A long coil spring in a robot's balancer would bow sideways when squeezed and rub on its neighbours. Each end of it needs a support from inside.

The spring is 130 mm outside, of 12 mm wire, and 665 mm long when free. It sits between two flat seats that are 480 mm apart at rest and come 224 mm closer in normal work, 234 mm at full stroke. From the middle of each seat rises a steel spigot, 94.1 mm across and 12 mm high. A moving rod of 70 mm runs through the centre. The support stands on the seat round the spigot, and the same piece serves both ends.

It works in grease inside a closed case, where nothing may come loose, and the two supports must not touch in service. With two balancers on each of 800 robots, 3,200 are needed a year.

A free length of 665 mm on a mean diameter of 118 mm is a ratio of 5.6, slender enough to buckle. I use a plain sleeve, turned from S355 tube.

The spring's inside is 130 − 24 = 106 mm. An outside of 102 mm leaves 2 mm all round, so the coils move freely but cannot bow far. The bore is 94 mm, a 0.1 mm press fit on the spigot, which holds the sleeve with no screw or weld. The rod passes with 12 mm to spare.

Longer is better for the spring, but two sleeves face each other. At full stroke the seats are 246 mm apart, so anything over 123 mm would collide. At 95 mm each, 56 mm remain, and the sleeves still support 190 mm of the squeezed length. Chamfers of 1.5 mm at the ends keep the coils from catching as they slide over the rim.

CAD program (build123d, mm):

```python
"""Spring guide."""

import math
from collections import namedtuple
from build123d import *

Round = namedtuple("Round", "outer inner chamfer", defaults=((), 0.5))
Ring = namedtuple("Ring", "bore outside width")


def stepped(z, *steps):
    """Diameters along z, each given with the z at which it ends: (d, from, to)."""
    return [(d, z0, z1) for (d, z1), z0 in zip(steps, [z] + [s[1] for s in steps])]


SPRING_GUIDE = Ring(94, 102, 95)
GUIDE_SLEEVE = Round(stepped(0, (SPRING_GUIDE.outside, SPRING_GUIDE.width)), stepped(0, (SPRING_GUIDE.bore, SPRING_GUIDE.width)), 1.5)


def outline(corners):
    """A face through corners (x, y, radius)."""
    points, joints = [Vector(x, y) for x, y, _ in corners], []
    for k, (_, _, r) in enumerate(corners):
        p = points[k]
        a, b = (points[k - 1] - p).normalized(), (points[(k + 1) % len(points)] - p).normalized()
        half = math.radians(a.get_angle(b)) / 2
        joints.append([p + a * r / math.tan(half), p + (a + b).normalized() * (r / math.sin(half) - r), p + b * r / math.tan(half)] if r else [p])
    return closed(joints)


def closed(joints):
    edges = []
    for joint, following in zip(joints, joints[1:] + joints[:1]):
        if len(joint) == 3:
            edges.append(Edge.make_three_point_arc(*joint))
        edges.append(Edge.make_line(joint[-1], following[0]))
    face = Face(Wire(edges))
    return face if face.normal_at().Z > 0 else closed([joint[::-1] for joint in reversed(joints)])


def half_section(piece):
    """Corners (radius, z) of a turned piece, with a lead-in chamfer on every outside corner."""
    outer = [(d / 2, z) for d, *ends in piece.outer for z in ends]
    inner = [(d / 2, z) for d, *ends in piece.inner for z in ends] or [(0, outer[0][1]), (0, outer[-1][1])]
    if inner[0][1] > outer[0][1]:
        inner = [(0, outer[0][1]), (0, inner[0][1]), *inner]
    if inner[-1][1] < outer[-1][1]:
        inner = [*inner, (0, inner[-1][1]), (0, outer[-1][1])]
    corners, points = [Vector(p) for p in dict.fromkeys(outer + inner[::-1])], []
    for k, p in enumerate(corners):
        a, b = corners[k - 1] - p, corners[(k + 1) % len(corners)] - p
        size = min(piece.chamfer, math.floor(4 * min(a.length, b.length)) / 10)
        points += [p + a.normalized() * size, p + b.normalized() * size] if p.X >= 6 and size >= 0.3 and b.cross(a).Z > 0 else [p]
    return [(p.X, p.Y) for p in points]


def turned(piece, at=Plane.XY, mode=Mode.ADD):
    revolve(at.location * (Plane.XZ * outline([(r, z, 0) for r, z in half_section(piece)])), Axis(at.origin, at.z_dir), mode=mode)


with BuildPart() as part:
    turned(GUIDE_SLEEVE)

result = part.part
```
